- Carries the thumb's push from a button outside a pipette to a rod inside. Datum: the rod's axis and top end, at rest.
- Rod: 3 mm, knurled at the top, pointing down.
- Front panel: skin from 7.7 to 9.1 mm ahead of the axis, with a slot 5.1 mm wide. The slot's foot is 9.5 mm below the datum and must stop the arm after 5.5 mm of travel.
- Button: takes the arm's end, up to 15.5 mm ahead at its top and 12.8 mm at its underside. Two fingers, 2.4 mm high with hooks 1.6 mm apart, must catch on a face 4.6 mm ahead and let go at about 20 N.
- Keep clear: a board just below the datum, with a notch 6.2 mm wide that ends 3.1 mm behind the axis; a swinging part 2.4 mm above it; a shelf 15.5 mm below it.
- Load: 45 N down, up to 20 mm ahead of the axis.
- 20,000 a year.

This is a short bracket in bending, so I choose nylon with 30 % glass, moulded in one piece.

The blade is 2.4 mm wide and 5.4 mm high, upright to suit the load. Next to the socket, less the side grooves, its section modulus is 11 mm³; 45 N at 17 mm gives 765 / 11 = 70 MPa, which the filled nylon bears. Its underside lies 4 mm below the datum, so it lands on the slot's foot after 5.5 mm.

The socket is 5.4 mm across and passes the board's notch with 0.4 mm to spare. Its 2.98 mm bore is 9.5 mm deep, for a firm hold against tilting. The rod's end meets the closed top, so thrust does not depend on the knurl. The crown ends 1 mm below the swinging part.

A groove 0.5 mm deep runs along each side of the blade, broken by a ridge 0.9 mm long. The button's hooks ride in the grooves and snap behind the ridges. The blade's end is drafted and cut off aslant.

CAD program (build123d, mm):

```python
"""Ejector arm, drawn upright with its front toward -Y. The brief's datum, the rod's axis and top end, lies at (0, -10.5, 200)."""

from build123d import *

CUT = Mode.SUBTRACT
UP = (Align.CENTER, Align.CENTER, Align.MIN)
DRAFT = 0.6
BODY = [(87, 12.7, 15.3, 13, 1.1), (117, 13.9, 17.4, 14.6, 1.25), (146.5, 15.2, 19.2, 16, 1.4), (176, 16.5, 19.6, 17, 1.45), (206, 17.2, 19.6, 17.4, 1.45)]
BARB = 0.4
ROD_D = 3
ROD_Y = -10.5
ROD_Z = 102
ROD_L = 98
SOCKET_D, SOCKET_Z, BLADE_T, BLADE_Z, BLADE_H, BLADE_TIP = 5.4, 190.5, 2.4, 196, 5.4, -24.6
FINGER_H = 2.4
RIDGE_Y = -15.1
RIDGE_W = 0.9


def across(y):
    """The sketch plane at that depth, with X across and Z up; its normal points to the front."""
    return Plane.XZ.offset(-y)


def pair(x, z):
    return Locations((-x, z), (x, z))


def blade_grooves(shrink=0):
    """A groove in each side of the blade, in which the button's barbs run up to the ridge that they snap over."""
    with BuildPart() as grooves:
        with Locations((0, ROD_Y - SOCKET_D / 2 - 0.1, BLADE_Z + BLADE_H / 2)), pair(BLADE_T / 2, 0):
            Box(2 * (BARB + 0.1 - shrink), 20, FINGER_H + 0.3 - 2 * shrink, align=(Align.CENTER, Align.MAX, Align.CENTER))
        with Locations((0, RIDGE_Y - RIDGE_W / 2, BLADE_Z)):
            Box(2 * BLADE_T, RIDGE_W, BLADE_H, align=UP, mode=CUT)
    return grooves.part


def tang(grow):
    """The end of the arm's blade, which lies under the thumb inside the button."""
    with BuildPart() as end:
        with BuildSketch(across(-BODY[-1][2])):
            with Locations((0, BLADE_Z + BLADE_H / 2)):
                Rectangle(BLADE_T + 2 * grow, BLADE_H + 2 * grow)
        extrude(amount=10, taper=DRAFT)
        split(bisect_by=Plane((0, BLADE_TIP - grow, BLADE_Z + BLADE_H / 2), z_dir=(0, 2, 1)))
    return end.part


with BuildPart() as arm:
    with Locations((0, ROD_Y, SOCKET_Z)):
        Cylinder(SOCKET_D / 2, BLADE_Z + BLADE_H - SOCKET_Z, align=UP)
    with BuildSketch(across(ROD_Y)):
        with Locations((0, BLADE_Z + BLADE_H / 2)):
            Rectangle(BLADE_T, BLADE_H)
    extrude(amount=BODY[-1][2] + ROD_Y)
    add(tang(0))
    add(blade_grooves(), mode=CUT)
    with Locations((0, ROD_Y, ROD_Z)):
        Cylinder(ROD_D / 2 - 0.01, ROD_L, align=UP, mode=CUT)  # the rod's knurl bites into it

result = arm.part
```
